The floor of a countertop coffee grinder closes a 180 mm square body with 32 mm corner radii and carries about 0.4 kg of mains electrics through 20 g knocks; M5 screws at x, y ±69 from its centre clamp it between body and feet. It takes press-in M3 standoffs (4.2 holes) at x ±33, y −71 and −33, M3 screws at x −52, y −11.5 and 27.5, and press-in M4 studs (4.0 holes) at x 55, y −21.8 and 25.8, x 43, y 57, and x −48, y 58, the last for earth. Cooling air must enter between the electrics, which leave x −26 to 32, y −28 to 35 free, and drips that run down a channel at the rear, x ±23, y 81 to 87, must get out; we build 10,000 a year.

The plate has to conduct to earth, grip pressed-in studs and stay flat under the electrics. Galvanised steel DX51D, 2 mm thick, does all three, and at this volume one compound die pierces and blanks it in a stroke.

At 20 g the electrics weigh about 78 N. Taken as a beam over the 138 mm between screws, with all the load in the middle and the air slots cut away, the steel sees about 28 MPa, so it needs no ribs or flanges.

The outline is 176 mm square, 2 mm inside the body all round, so no edge sticks out. Air enters through six slots, 5 × 44 mm, with 4 mm webs, all inside the free area; together they open about 1,290 mm². A 36 × 3 mm slot at y 83.5 drains the rear channel and leaves 3 mm of steel to the edge.

CAD program (FreeCAD, mm):

```python
"""Base plate."""

import FreeCAD as App
import Part
from FreeCAD import Vector

WIDTH = 180
CORNER = 32
PORT = 69
PORTS = [(x, y) for x in (-PORT, PORT) for y in (-PORT, PORT)]
DRAIN_Y = 83.5
DRAIN = (36, 3)
BASE_T, BASE_INSET = 2, 2
BOARD_AT = (0, -52)
BOARD_HOLES = [(x, y) for x in (-33, 33) for y in (-19, 19)]
STANDOFFS = [(BOARD_AT[0] + x, BOARD_AT[1] + y) for x, y in BOARD_HOLES]
SUPPLY_AT, RELAY_AT, CAPACITOR_AT, EARTH_AT = (-52, 8), (55, 2), (8, 57), (-48, 58)
SUPPLY_SCREWS = [(SUPPLY_AT[0], SUPPLY_AT[1] + y) for y in (-19.5, 19.5)]
BASE_STUDS = [(RELAY_AT[0], RELAY_AT[1] + y) for y in (-23.8, 23.8)] + [(CAPACITOR_AT[0] + 35, CAPACITOR_AT[1])]
INTAKE_XS, INTAKE_W, INTAKE_L = range(-18, 28, 9), 5, 44
BASE_HOLES = [(5.5, PORTS), (4.2, STANDOFFS), (3.4, SUPPLY_SCREWS), (4, [EARTH_AT, *BASE_STUDS])]


def slot(x, y, length, width, angle=0):
    r = width / 2
    s = length / 2 - r
    outline = [
        Part.LineSegment(Vector(-s, -r, 0), Vector(s, -r, 0)),
        Part.Arc(Vector(s, -r, 0), Vector(s + r, 0, 0), Vector(s, r, 0)),
        Part.LineSegment(Vector(s, r, 0), Vector(-s, r, 0)),
        Part.Arc(Vector(-s, r, 0), Vector(-s - r, 0, 0), Vector(-s, -r, 0)),
    ]
    wire = Part.Wire([g.toShape() for g in outline])
    solid = Part.Face(wire).extrude(Vector(0, 0, BASE_T))
    solid.Placement = App.Placement(Vector(x, y, 0), App.Rotation(Vector(0, 0, 1), angle))
    return solid


side = WIDTH - 2 * BASE_INSET
base = Part.makeBox(side, side, BASE_T, Vector(-side / 2, -side / 2, 0))
corners = [e for e in base.Edges if abs(e.tangentAt(e.FirstParameter).z) > 0.9]
base = base.makeFillet(CORNER - BASE_INSET, corners)

cutters = []
for d, places in BASE_HOLES:
    cutters += [Part.makeCylinder(d / 2, BASE_T, Vector(x, y, 0)) for x, y in places]

cutters += [slot(x, 0, INTAKE_L, INTAKE_W, 90) for x in INTAKE_XS]
cutters.append(slot(0, DRAIN_Y, *DRAIN))

result = base.cut(cutters)
Part.show(result)
```
